- This part shuts a DN150 water pipe by a quarter turn about a vertical stem. Datum: pipe centre; z along the stem.
- Rubber seat: bore Ø154, 8 mm thick; flats round the stem at z ±74, 11 mm thick. The disc must press into both, by roughly a tenth.
- Stem, in one piece: Ø18 below z 26.5, then an 18 mm square whose corners widen to Ø22 by z 32; its flats run to z 60 and fade out by z 65.5, Ø22 above. It is pushed in from the top and turns the disc with up to 125 N m.
- Stem bushes centred at z ±96 carry the load.
- Pressure: 16 bar from either side when shut.
- Water at -10 to 110 °C; 3,000 a year.

Pressure sets the hub. The shut disc carries 30.5 kN, which bends its middle with 15.25 kN × (96 - 33) mm = 961 N m. The hub there is an oval, 40 mm deep along the pipe when shut but 29 mm across, since depth resists this bending best. Less its 18 mm bore it has a section modulus of 4,300 mm³, so it sees 224 N/mm² without help from plate or stem. GJS-500-7 ductile iron yields at 300 in castings over 30 mm thick.

- Sand casting gives the oval hub, the thinning plate and two cross ribs at z ±25 in one piece. A coat keeps the water off.
- The edge is turned to a sphere of radius 77.9, and the hub ends lie at ±75.2. Both press the rubber by 11 %.
- The square is broached 26 mm long, with a 22.5 mm relief behind it, 7 mm long, for chips and for the stem's widening corners. At 125 N m its flats see about 90 N/mm².

CAD program (build123d, mm):

```python
"""Disc."""

from build123d import *

SAND_STOCK = 2.5
X, Y, Z = Vector(1, 0, 0), Vector(0, 1, 0), Vector(0, 0, 1)
BODY_W = 56
BODY_R = 101
BORE_R = 77
SEAT_FLAT, SQUEEZE, HUB_SQUEEZE = 74, 0.9, 1.2  # edge and hubs press 11 % into the rubber
DISC_R, HUB_END, DISC_T, DISC_RIB_Z = BORE_R + SQUEEZE, SEAT_FLAT + HUB_SQUEEZE, 7, 25
STEM_D = 22
PIVOT_D = 18
HUB_R, HUB_WAIST = 18, (20, 14.5)  # the waist is deepest along the pipe, where it carries the shut disc's 30 kN
DRIVE_Z0 = 32
DRIVE_Z1 = 58
CHIP_D = 22.5
DISC_RELIEF = 7


def outline(*points):
    """A face through (u, v) points; a third number rounds that corner."""
    with BuildSketch() as sketch:
        turning = sum(a[0] * b[1] - b[0] * a[1] for a, b in zip(points, points[1:] + points[:1]))
        Polygon(*[p[:2] for p in points][::1 if turning > 0 else -1], align=None)
        for u, v, r in (p for p in points if len(p) == 3):
            fillet(sketch.vertices().sort_by_distance((u, v, 0))[0], r)
    return sketch.sketch


def turn(profile, axis=Axis.Z, mode=Mode.ADD):
    """Revolves (radius, height) points about the axis."""
    across = Y if axis.direction == X else X
    with BuildSketch(Plane(axis.position, across, across.cross(axis.direction))) as section:
        add(outline(*profile))
    return revolve(section.sketch, axis, mode=mode)


def prism(face, plane, amount, taper=0, mode=Mode.ADD):
    """Extrudes the face from the plane; its walls lean in by the taper."""
    solids = extrude(plane * face, amount, mode=Mode.PRIVATE).solids()
    is_wall = lambda f: abs(f.normal_at().dot(plane.z_dir)) < 0.5
    return add([s.draft(s.faces().filter_by(is_wall), plane, taper * amount / abs(amount)) if taper else s for s in solids], mode=mode).solids()[0]


def drill(places, way, d, depth, mode=Mode.SUBTRACT):
    with Locations(*[Plane(p, z_dir=way) for p in places]):
        Cylinder(d / 2, depth, align=(Align.CENTER, Align.CENTER, Align.MIN), mode=mode)


def square(across, corners):
    """A square whose corners are rounded off to that diameter."""
    return (Rectangle(across, across, mode=Mode.PRIVATE) & Circle(corners / 2, mode=Mode.PRIVATE)).face()


DISC_SOCKET = square(PIVOT_D + 0.02, STEM_D)


def disc_casting():
    rim, end = DISC_R + SAND_STOCK, HUB_END + SAND_STOCK
    with BuildPart() as disc:
        for z, radii in ((-end, (HUB_R, HUB_R)), (0, HUB_WAIST), (end, (HUB_R, HUB_R))):
            with BuildSketch(Plane.XY.offset(z)):
                Ellipse(*radii, rotation=90)
        loft()
        turn([(0, 7.5), (91, 1), (91, -1), (0, -7.5)], Axis.Y)
        Box(2 * BODY_R, BODY_W, 2 * end, mode=Mode.INTERSECT)
        fillet(disc.edges().filter_by(lambda e: 1 < abs(e.center().X) < HUB_R and abs(e.center().Z) < end - 5), 4)
        half = [(DISC_R - 9.5, 2), (DISC_R - 5, DISC_T / 2), (rim, DISC_T / 2)]
        turn(half + [(r, -y) for r, y in half[::-1]], Axis.Y)
        turn([(0, 25), (rim - 2, 25), (rim, 0), (rim - 2, -25), (0, -25)], Axis.Y, Mode.INTERSECT)
        for way in (Z, -Z):
            turn([(0, end - 1), (HUB_R - 0.5, end - 1), (HUB_R - 0.5, end), (0, end + 1)], Axis((0, 0, 0), way))
        for z in (-DISC_RIB_Z, DISC_RIB_Z):
            for x, high, thick in ((-60, 2.5, 1.5), (0, 17, 5), (60, 2.5, 1.5)):
                with BuildSketch(Plane.YZ.offset(x)):
                    with Locations((0, z)):
                        Ellipse(high, thick)
            loft(ruled=True)
    return disc.part


with BuildPart() as disc:
    add(disc_casting())
    Sphere(DISC_R, rotation=(0, 0, 90), mode=Mode.INTERSECT)
    Box(2 * BODY_R, BODY_W, 2 * HUB_END, mode=Mode.INTERSECT)
    drill([(0, 0, HUB_END)], -Z, PIVOT_D, 2 * HUB_END)
    drill([(0, 0, DRIVE_Z1)], Z, STEM_D, HUB_END)
    drill([(0, 0, DRIVE_Z0)], -Z, CHIP_D, DISC_RELIEF)
    prism(DISC_SOCKET, Plane.XY.offset(DRIVE_Z0), DRIVE_Z1 - DRIVE_Z0, mode=Mode.SUBTRACT)

result = disc.part
```
